Needed: 3,000 shafts a year for a hydraulic wheel motor. The shaft carries the wheel and takes its torque from a splined block. Heights run from the wheel's mounting face toward the motor, in mm.

- Wheel: pilot 220.7; twelve studs on a 275 circle, with 21 mm knurls and 30 mm heads behind the flange.
- Dirt seal sleeve, bore 130, at 25 to 41.
- Outer bearing cone, bore 100, at 48 to 87. It must come off with a separator.
- Oil seal lip for 95, at 97 to 109.
- Inner cone, bore 90, at 119.5 to 164.5.
- Split retainer, bore 74.3, at 172.5 to 184, pushing against a shoulder at 184.
- Block spline: module 2, 42 teeth, 25°, full from 187 to 234.5. A valve face lies at 237.
- A fixed lip of outside radius 86 ends at 26, and the housing's body at 34. Mud must stay out.
- Peak torque 8,960 N m; wheel load 50 kN at the mounting face.

Torque and wheel load meet in one piece with a wide flange and a slim stem, so I forge it from 42CrMo4 and then turn and hob it. The bearing and seal lands are hardened and ground.

The diameters fall from 130 through 114, 100, 95 and 90 to 88 over the spline, so every bearing and seal slides on from the same end. The weakest section is the 74 mm neck under the retainer: 8,960 N m gives 113 MPa in torsion. A 2.5 mm radius eases its step to the bearing journal.

The flange is 14 mm thick at the studs and rises toward the hub. The 130 mm land stops 6 mm short of the outer cone, which leaves a gap for the separator. A rim 5 mm thick runs round the fixed lip with 1 mm of play and throws mud off.

A cone ahead of the pilot leads the wheel on, and a 23 mm deep dish in the nose takes out about 3 kg.

The model, in CadQuery:

```python
"""Shaft."""

import cadquery as cq
from math import acos, cos, degrees, pi, radians, sin, tan

EDGE, TIGHT = 1, 0.03  # usual chamfer; interference across a bearing seat
STUDS, STUD_CIRCLE, STUD_PHASE = 12, 275, 14
STUD_L = 77
KNURL_D = 21
FLANGE_R, FLANGE_T, WEB_R, WEB_STEP, WEB_TOP = 156, 14, 118, 2, 25
SPIGOT_R, SPIGOT_H, NOSE_R, NOSE_H = 220.7 / 2, 10, 94, 24
DISH_R, DISH_DEPTH = 86, 23
GUARD_R = 87
GUARD_T = 5
GUARD_H = 8
OUTER_BEARING = (100, 150, 39, 39, 32.5, 11)  # 33020, packed with grease
INNER_BEARING = (90, 175, 48, 45, 33, 29)  # T7FC090, steep to take the motor's thrust, runs in oil
DIRT_SEAL = (130, 160, 16)
OIL_SEAL = (95, 120, 12)
PULLER_R, PULLER_GAP = 57, 6  # the outer cone's back face stands free for a bearing separator
SUPPORT_H = 145
OUTER_CUP_AT = 53
INNER_CUP_AT = 82.5
CAM_T = 49
MODULE, TEETH, PRESSURE_ANGLE, BACKLASH = 2, 42, 25, 0.12  # 25 degrees for the hob's sake in place of ISO 4156's 30
SHAFT_L, SHAFT_NECK_R = 233, 37
SPLIT_T = 11.5
BLOCK_T = 62
WHEEL_Z, SUPPORT_Z = STUD_L - FLANGE_T, 97
CAM_Z = SUPPORT_Z + SUPPORT_H
BLOCK_Z = CAM_Z + CAM_T / 2
OUTER_Z, INNER_Z = SUPPORT_Z + OUTER_CUP_AT - OUTER_BEARING[2], SUPPORT_Z + INNER_CUP_AT + INNER_BEARING[2]
SPLIT_Z = BLOCK_Z - BLOCK_T / 2
HUB_TOP, SPLINE_FROM = OUTER_Z - WHEEL_Z, SPLIT_Z + SPLIT_T - WHEEL_Z
SPLINE_R, SPLINE_TIP = MODULE * TEETH / 2, MODULE * (TEETH + 2) / 2
JOURNALS = ((DIRT_SEAL[0] / 2, HUB_TOP - PULLER_GAP), (PULLER_R, HUB_TOP), ((OUTER_BEARING[0] + TIGHT) / 2, HUB_TOP + OUTER_BEARING[3]),
            (OIL_SEAL[0] / 2, SUPPORT_Z + INNER_CUP_AT - WHEEL_Z), ((INNER_BEARING[0] + TIGHT) / 2, INNER_Z + 3 - WHEEL_Z))


def polar(r, angle):
    return r * cos(radians(angle)), r * sin(radians(angle))


STUD_XY = [polar(STUD_CIRCLE / 2, STUD_PHASE + 360 / STUDS * k) for k in range(STUDS)]


def rounded(corners):
    """A polygon of (x, y) or (x, y, blend radius)."""
    points = [p[:2] for p in corners]
    section = cq.Sketch().polygon(points + points[:1])
    for x, y, blend in (p for p in corners if len(p) == 3):
        section = section.reset().vertices(cq.selectors.NearestToPointSelector((x, y, 0))).fillet(blend)
    return section.reset()


def spline_flanks(root, tip, thicker):
    """Three points on each involute flank, in order round the shaft."""
    base = SPLINE_R * cos(radians(PRESSURE_ANGLE))
    involute = lambda r: tan(acos(base / r)) - acos(base / r)
    half = lambda r: degrees((pi * MODULE / 2 + thicker) / (2 * SPLINE_R) + involute(SPLINE_R) - involute(r))
    return [[polar(r, 360 / TEETH * k - side * half(r)) for r in (root, SPLINE_R, tip)[::side]] for k in range(TEETH) for side in (1, -1)]


def turned(points):
    """A half section of (r, z) or (r, z, blend radius), revolved about Z."""
    return cq.Workplane("XZ").placeSketch(rounded(points)).revolve(360, (0, 0, 0), (0, 1, 0))


def shaft_profile():
    """The shaft's outside from nose to spline."""
    points = [(NOSE_R, -NOSE_H), (SPIGOT_R, -SPIGOT_H), (SPIGOT_R, 0, EDGE), (FLANGE_R - EDGE, 0), (FLANGE_R, EDGE),
              (FLANGE_R, FLANGE_T - EDGE), (FLANGE_R - EDGE, FLANGE_T), (WEB_R, FLANGE_T),
              (WEB_R - WEB_STEP, FLANGE_T + WEB_STEP), (GUARD_R + GUARD_T, WEB_TOP), (GUARD_R + GUARD_T, WEB_TOP + GUARD_H),
              (GUARD_R, WEB_TOP + GUARD_H), (GUARD_R, WEB_TOP, EDGE)]
    for r, top in JOURNALS:
        points += [(r, points[-1][1], EDGE), (r, top - 2 * EDGE), (r - EDGE, top)]
    return points + [(SHAFT_NECK_R, points[-1][1], 2.5), (SHAFT_NECK_R, SPLINE_FROM, EDGE), (SPLINE_TIP, SPLINE_FROM),
                     (SPLINE_TIP, SHAFT_L - MODULE), (SPLINE_TIP - MODULE, SHAFT_L), (0, SHAFT_L)]


DISH = [(0, DISH_DEPTH - NOSE_H), (DISH_R - DISH_DEPTH, DISH_DEPTH - NOSE_H), (DISH_R, -NOSE_H)]

# Spline gaps, as a ring round the toothed section
flanks = spline_flanks(SPLINE_R - 1.25 * MODULE, SPLINE_TIP + 0.1, -BACKLASH)
gaps = cq.Workplane("XY", origin=(0, 0, SPLINE_FROM)).circle(SPLINE_TIP + MODULE)
gaps = gaps.moveTo(*flanks[0][0]).threePointArc(*flanks[0][1:])
for start, middle, end in flanks[1:]:
    gaps = gaps.lineTo(*start).threePointArc(middle, end)
gaps = gaps.close().extrude(SHAFT_L - SPLINE_FROM)

stud_holes = cq.Workplane("XY").pushPoints(STUD_XY).circle(KNURL_D / 2).extrude(FLANGE_T)

result = turned(DISH + shaft_profile()).cut(gaps).cut(stud_holes)
```
